A controller board, 84 x 53 mm and about 30 g with its sockets, has to sit on the painted steel deck of a robot car without touching it. Two supports carry it, one near each short edge.

From the board's centre, with x along its length, the parts on its underside lie between x -25.5 and 20 and hang down 2.4 mm. The right-hand edge is at x 40.2, apart from a short nose. Wires are pushed into the board's headers from above, so it must not rock. The car shakes a little over door bars. The deck has no holes for this board, and we'd rather not drill any. 20 a year.

With no holes to use, the support has to stick to both faces, insulate, and be thicker than the parts beneath the board. Double-sided foam does all three. At 3 mm it leaves 0.6 mm under the 2.4 mm parts, and it damps the shaking.

Each pad is 12 x 42 mm with 2 mm corner radii, laser cut flat. Centred at x ±33, it covers x 27 to 39. That is 1.5 mm outside the nearest part on the underside and 1.2 mm inside the right-hand edge. The 42 mm length spans most of the board's 53 mm width, so a push on a header near either long edge barely tips it. The two pads together give about 1,000 mm² of adhesive for a 0.3 N board.

The model, in CadQuery:

```python
"""Board pad."""

import cadquery as cq

STAND_OFF = 3
BOARD_PAD = (12, 42, STAND_OFF)


def block(length, width, height, edge=0.0):
    p = cq.Workplane("XY").box(length, width, height, centered=(True, True, False))
    if edge:
        p = p.edges("|Z").fillet(edge)
    return p


result = block(*BOARD_PAD, edge=2)
```
